Closing the lower end of an electric cylinder, this cap guides and wipes an 18 mm rod and stops the piston. Heights are from the barrel's lower face, upward positive. The barrel is 43 mm square, with a 32 mm H7 bore and M4 threads at ±15; the screws have 4 mm high heads on 7 mm spring washers, 0.9 thick. A pressed-in bronze bush, 24 mm outside and 15 long, carries the rod, and a 24 mm press-in wiper 4 mm high seals it from below. The piston's rubber ring, 30 mm outside and 24 inside, must land at +20, with up to 660 N if the drive stalls. A nut on the rod rises to −37, and a 25 mm finger gap must remain above it. Food splashes are possible. The shop makes 200 a year.

The finger gap allows 12 mm below the barrel; I use 10. The cap is turned from 6061, with the spigot, joint face and bush seat cut in one chucking so that the rod runs true to the barrel. Hard anodising suits the splashes and wiping.

A 31.96 mm spigot, 3 mm long, centres it. Above that a 31 mm sleeve rises to +20, doing two jobs: it holds the bush inside the barrel, where it costs no outside height, and its end face is the piston's stop. At 660 N the rubber presses on about 216 mm², or 3 N/mm².

The outside is 42 mm square. Its four corners are milled down to a 4 mm flange, so screw heads and washers, 4.9 mm high, stay within the 10 mm. Each relief has a 5.5 mm corner radius, which leaves at least 3 mm of wall round the wiper's seat.

The model, in CadQuery:

```python
"""End cap."""

import cadquery as cq

STROKE, ROD_OUT = 100, 39
OVERRUN = 2  # from each end of the stroke to its bumper
LEAD_IN = 0.5
CLEARANCE = {2.5: 2.9, 3: 3.4, 4: 4.5, 5: 5.5, 6: 6.6}


def corners(x, y):
    return [(-x, -y), (x, -y), (x, y), (-x, y)]


BARREL_L = 188
BARREL_Z = 313
BARREL_TOP = BARREL_Z + BARREL_L
BORE_D = 32
SPIGOT_L, SPIGOT_PLAY = 3, 0.04  # the end cap is centred by the barrel's bore itself
TIE_SCREWS = corners(15, 15)
PISTON_L = 55
STEP_L = 2
RING_T = 4
PISTON_Z = BARREL_TOP - SPIGOT_L - RING_T - PISTON_L - ROD_OUT - OVERRUN
CAP_W, CAP_CORNER, CAP_T, CAP_FLANGE, CAP_RIB = 42, 3, 10, 4, 19
SLEEVE_D = 31
SLEEVE_L = PISTON_Z + STEP_L - RING_T - (STROKE - ROD_OUT) - OVERRUN - BARREL_Z
BUSH_D = 24
BUSH_L = 15
CAP_LAND = 19
WIPER_D = 24
WIPER_SEAT = 4.5


def half_section(*points):
    """The section of a turned piece from (diameter, z) pairs."""
    return cq.Workplane("XZ").polyline([(d / 2, z) for d, z in points]).close()


def octagon(width, corner):
    """The points of a square with its corners cut off."""
    a, b = width / 2, width / 2 - corner
    return [(a, -b), (a, b), (b, a), (-b, a), (-a, b), (-a, -b), (-b, -a), (b, -a)]


def cap_reliefs():
    """The four corners that are cut down for the screw heads."""
    return (
        cq.Workplane("XY", origin=(0, 0, -CAP_T))
        .pushPoints(corners(CAP_RIB / 2 + CAP_W / 2, CAP_RIB / 2 + CAP_W / 2))
        .rect(CAP_W, CAP_W)
        .extrude(CAP_T - CAP_FLANGE)
        .edges("|Z")
        .fillet(TIE_SCREWS[2][0] - CAP_RIB / 2)
    )


cap = (
    cq.Workplane("XY")
    .polyline(octagon(CAP_W, CAP_CORNER))
    .close()
    .extrude(-CAP_T)
    .cut(cap_reliefs())
    .pushPoints(TIE_SCREWS)
    .hole(CLEARANCE[4])
)

# The sleeve carries the bush and is the piston's lower stop
spigot = BORE_D - SPIGOT_PLAY
sleeve = half_section(
    (0, 0),
    (spigot, 0),
    (spigot, SPIGOT_L),
    (SLEEVE_D, SPIGOT_L + (spigot - SLEEVE_D) / 2),
    (SLEEVE_D, SLEEVE_L - LEAD_IN),
    (SLEEVE_D - 2 * LEAD_IN, SLEEVE_L),
    (0, SLEEVE_L),
).revolve(360, (0, 0, 0), (0, 1, 0))
bore = half_section(
    (0, -CAP_T),
    (WIPER_D + 2 * LEAD_IN, -CAP_T),
    (WIPER_D, LEAD_IN - CAP_T),
    (WIPER_D, WIPER_SEAT - CAP_T),
    (CAP_LAND, WIPER_SEAT - CAP_T),
    (CAP_LAND, SLEEVE_L - BUSH_L),
    (BUSH_D, SLEEVE_L - BUSH_L),
    (BUSH_D, SLEEVE_L - LEAD_IN),
    (BUSH_D + 2 * LEAD_IN, SLEEVE_L),
    (0, SLEEVE_L),
).revolve(360, (0, 0, 0), (0, 1, 0))

result = cap.union(sleeve).cut(bore)
```
